- Floor of a 335 kg cooling cabinet that is rolled in and then levelled. 1,500 a year.
- Datum: x from the centreline, y from the frame's front, z from the ground.
- Side walls bear on it at x ±285, front and rear faces at y 0 and 1,046, all from z 40 to 85. Corner posts take 50 mm of each side and 42 mm of each end.
- 4.8 mm rivets: side walls at y 75, 375, 671 and 971, z 60; corner ties, which join the posts to it, at x ±229, z 70, front and rear.
- Castors: four M8 each on 80 × 60, centred at x ±200, y 112 and 934; plates against its underside.
- M12 levelling feet: x ±255, y 46 and 986.
- Compressor, 41 kg: four M8 on a 190.5 square centred at (145, 765).
- M5 points on top for pump (x −250 and −170, y 682) and pipe stands (x −174 and −156, y 843.65; x −137.2 and −119.2, y 1,029); two on the rear face for a cover (x ±150, z 71).
- 4 mm snap studs for the front panel: x ±204, z 60.
- Ways through: x −100 to −10, y 905 to 1,025; x −255 to −190, y 830 to 875.
- On an uneven floor two diagonally opposite castors may carry nearly everything.

On an uneven floor a castor carries up to about 335 × 9.81 / 2 = 1.6 kN, well inboard of the walls, so the floor itself has to be stiff. I fold it from 3.42 mm S235 steel, with 45 mm flanges down all four sides. The flanges give the walls and corner ties a face to be riveted to.

The thickness also saves loose nuts: an M5 thread tapped in it has 3.42 / 0.8 = 4 full turns, enough for pump, stands and cover. The feet need more, so M12 weld nuts go underneath, their collars in 14.8 mm holes. The compressor's M8 nuts are pressed into 10.5 mm holes, and the panel's studs into 5.4 mm ones.

The flanges stop short of the corners, which leaves the posts their room and lets the blank fold without torn corners. Laser and press brake do the shape. Powder coat follows the welding, so that the weld nuts are covered too.

The part in FreeCAD (millimetres):

```python
"""Base."""

import FreeCAD as App
import Part
from FreeCAD import Vector

BASE = 3.42
FRAME = 2.28
RIVET_HOLE = 5.1
M8_HOLE = 9
DEPTH = 1046
SKIRT = 40
INSIDE = 285
POST_EDGE = 243
POST_SIDE = 50
FLOOR = 85
TIE_X, TIE_Z = 229, FLOOR - 15
CASTOR_X = 200
CASTOR_Y = 112
CASTOR_HOLES = (80, 60)
FOOT_X = 255
FOOT_Y = (46, DEPTH - 60)
FOOT_COLLAR = 14.8
CLINCH_HOLES = (10.5, 5.4)  # in the base, for the M8 nuts and the snap studs
PIPE_WAY, HOSE_WAY = ((-100, -10), (905, 1025)), ((-255, -190), (830, 875))  # openings in the floor
BAFFLE_X = 204
COMPRESSOR_AT = (145, 765)
FEET = 190.5
LIQUID = 12.7
HOT_LOOP, LIQUID_LOOP = (-90, 990), (-135, 868)
PIPE_CLAMP = (16, 42, 30)
CLAMP_SLIT = 1
HANGER_HALF, HANGER_PITCH = 16, 18
PUMP_AT = (-210, 570)
SIDES = (-1, 1)
X, Y, Z = Vector(1, 0, 0), Vector(0, 1, 0), Vector(0, 0, 1)


def grid(w, h):
    return [(i * w / 2, j * h / 2) for i in SIDES for j in SIDES]


CLAMP_FACE, STAND_SIDE = PIPE_CLAMP[0] + CLAMP_SLIT / 2, HANGER_HALF + 2.5 * FRAME
CLAMP_STAND = (HOT_LOOP[0] - CLAMP_FACE - STAND_SIDE, HOT_LOOP[1] + PIPE_CLAMP[1] / 2)
CASTORS = [(s * CASTOR_X, y) for s in SIDES for y in (CASTOR_Y, DEPTH - CASTOR_Y)]
FOOT_SEATS = [(s * FOOT_X, y) for s in SIDES for y in FOOT_Y]
STAND_FOOT = (LIQUID_LOOP[0] - 30, LIQUID_LOOP[1] - LIQUID / 2)

RIVET_ROW = (75, 375, DEPTH - 375, DEPTH - 75)
SKIRT_RIVETS = [(y, FLOOR - 25) for y in RIVET_ROW]
LOW_TIES = [(s * TIE_X, TIE_Z) for s in SIDES]
CASTOR_BOLTS = [(cx + x, cy + y) for cx, cy in CASTORS for x, y in grid(*CASTOR_HOLES)]
MOUNTS = [(COMPRESSOR_AT[0] + x, COMPRESSOR_AT[1] + y) for x, y in grid(FEET, FEET)]
SILL_SCREWS = [(s * 150, FLOOR - 14) for s in SIDES]
PANEL_STUDS = [(s * BAFFLE_X, SKIRT + 20) for s in SIDES]
STAND_SCREWS = [(x + s * HANGER_PITCH / 2, y) for x, y in ((STAND_FOOT[0], STAND_FOOT[1] - 18), (CLAMP_STAND[0], CLAMP_STAND[1] + 18)) for s in SIDES]
PUMP_SCREWS = [(PUMP_AT[0] + x, PUMP_AT[1] + 112) for x in (-40, 40)]


def block(x, y, z):
    return Part.makeBox(x[1] - x[0], y[1] - y[0], z[1] - z[0], Vector(x[0], y[0], z[0]))


def rounded(x, y, z, axis, r):
    """A block with its two top edges along the axis rounded."""
    solid = block(x, y, z)
    edges = [
        e for e in solid.Edges
        if all(abs(v.Z - z[1]) < 1e-6 for v in e.Vertexes)
        and abs(e.tangentAt(e.FirstParameter).dot(axis)) > 0.99
    ]
    return solid.makeFillet(r, edges)


def lid(top, edge, t):
    """A level sheet between the posts, with four flanges hanging down."""
    x, y = (3 - POST_EDGE, POST_EDGE - 3), (POST_SIDE + 5, DEPTH - POST_SIDE - 5)
    lengthwise = rounded(x, (0, DEPTH), (edge, top), X, 2 * t).cut(
        rounded(x, (t, DEPTH - t), (edge, top - t), X, t)
    )
    crosswise = rounded((-INSIDE, INSIDE), y, (edge, top), Y, 2 * t).cut(
        rounded((t - INSIDE, INSIDE - t), y, (edge, top - t), Y, t)
    )
    relief = 2 * t + 4
    sheet = block((relief - INSIDE, INSIDE - relief), (relief, DEPTH - relief), (top - t, top))
    return sheet.multiFuse([lengthwise, crosswise]).removeSplitter()


def drills(points, d, axis, length):
    return [Part.makeCylinder(d / 2, length, Vector(*p), axis) for p in points]


part = lid(FLOOR, SKIRT, BASE)
for opening in (PIPE_WAY, HOSE_WAY):
    part = part.cut(block(*opening, (SKIRT, FLOOR)))

# holes in the flanges
part = part.cut(drills([(-INSIDE - 5, y, z) for y, z in SKIRT_RIVETS], RIVET_HOLE, X, 2 * (INSIDE + 5)))
part = part.cut(drills([(x, 0, z) for x, z in LOW_TIES], RIVET_HOLE, Y, DEPTH))
part = part.cut(drills([(x, 0, z) for x, z in PANEL_STUDS], CLINCH_HOLES[1], Y, 2 * BASE))
part = part.cut(drills([(x, DEPTH, z) for x, z in SILL_SCREWS], 5, -Y, 2 * BASE))

# holes in the floor
for spots, d in (
    (CASTOR_BOLTS, M8_HOLE),
    (MOUNTS, CLINCH_HOLES[0]),
    (FOOT_SEATS, FOOT_COLLAR),
    (STAND_SCREWS + PUMP_SCREWS, 5),
):
    part = part.cut(drills([(x, y, FLOOR) for x, y in spots], d, -Z, 2 * BASE))

result = part
Part.show(result)
```
